- The part presses two bare wires, one each side of an M3 screw, onto a tapped plate. Solid wires measure up to 1.8 mm.
- It must stay on the screw and rise with it by 3.7 mm, so that wires can be pushed in without lifting anything by hand.
- Screw: head 6.8 mm across; below it a neck 2.6 mm in diameter and 1.2 mm long, then the 3 mm thread. At 1.2 N m it pulls about 2000 N.
- Measured from the screw's axis and the top of the tapped plate: the cell is 7.6 mm wide and free for 8.9 mm in front. Behind, the tapped plate may curve upward from 3.2 mm on.
- Wires enter from the front through an opening that reaches up to 5.2 mm.
- Indoor cabinet air, -15 to +55 °C.
- Nine per relay, 1.8 million a year.

A wire must never slip over the raised plate, and the plate must never leave its screw. Both are solved in one stamping of 1 mm DC01 steel with 5 µm of zinc.

**Captive hole.** It is pierced at 3.1 mm, which passes the 3 mm thread. A ring coined 0.2 mm deep into the underside then closes it to 2.8 mm. That runs freely on the 2.6 mm neck but cannot pass the thread.

**Lip.** The front edge is bent up by 30°. With the plate raised 3.7 mm, the lip's end spans 4.7 to 5.6 mm above the tapped plate. It covers the top of the opening at 5.2 mm and leads the wire underneath.

**Outline.** At 7.3 mm wide it covers both wires and cannot turn in the 7.6 mm cell. Its rear edge stops at 3.2 mm, where the tapped plate may start to curve.

**Thickness.** A 1.8 mm wire has its centre 2.4 to 2.9 mm from the axis, under the screw head's 3.4 mm radius, so the plate is mostly squeezed and hardly bent.

The part in OpenSCAD (millimetres):

```openscad
// Clamp plate. Captive on the screw's neck, so it rises with the screw; the lip leads the wire under it

$fn = 96;

CLAMP_T = 1;
CLAMP_W = 7.3;
CLAMP_L = 6.4;
CLAMP_HOLE = 2.8;
CLAMP_LIP = 30;
CLAMP_RING = [3.6, 4.6, 0.2];  // a coined ring closes the pierced hole on the screw's neck

eps = 0.01;
t = CLAMP_T;
half = CLAMP_L / 2;

// A point of the lip's bend, in the YZ plane
function bend(r, a) = [-half - r * sin(a), 2 * t - r * cos(a)];

module plate() {
    linear_extrude(t)
        hull() {
            translate([-CLAMP_W / 2, -half])
                square([CLAMP_W, CLAMP_L - t / 2]);
            for (side = [-1, 1])
                translate([side * (CLAMP_W - t) / 2, half - t / 2])
                    circle(t / 2);
        }
}

module lip() {
    straight = 1.5 * t * [-cos(CLAMP_LIP), sin(CLAMP_LIP)];
    rotate([90, 0, 90])
        linear_extrude(CLAMP_W, center = true)
            polygon(concat(
                [[-half + t / 2, 0]],
                [for (a = [0 : 2 : CLAMP_LIP]) bend(2 * t, a)],
                [bend(2 * t, CLAMP_LIP) + straight, bend(t, CLAMP_LIP) + straight],
                [for (a = [CLAMP_LIP : -2 : 0]) bend(t, a)],
                [[-half + t / 2, t]]
            ));
}

module ring() {
    translate([0, 0, -eps])
        linear_extrude(CLAMP_RING[2] + eps)
            difference() {
                circle(d = CLAMP_RING[1]);
                circle(d = CLAMP_RING[0]);
            }
}

difference() {
    union() {
        plate();
        lip();
    }
    translate([0, 0, -eps])
        cylinder(d = CLAMP_HOLE, h = t + 2 * eps);
    ring();
}
```
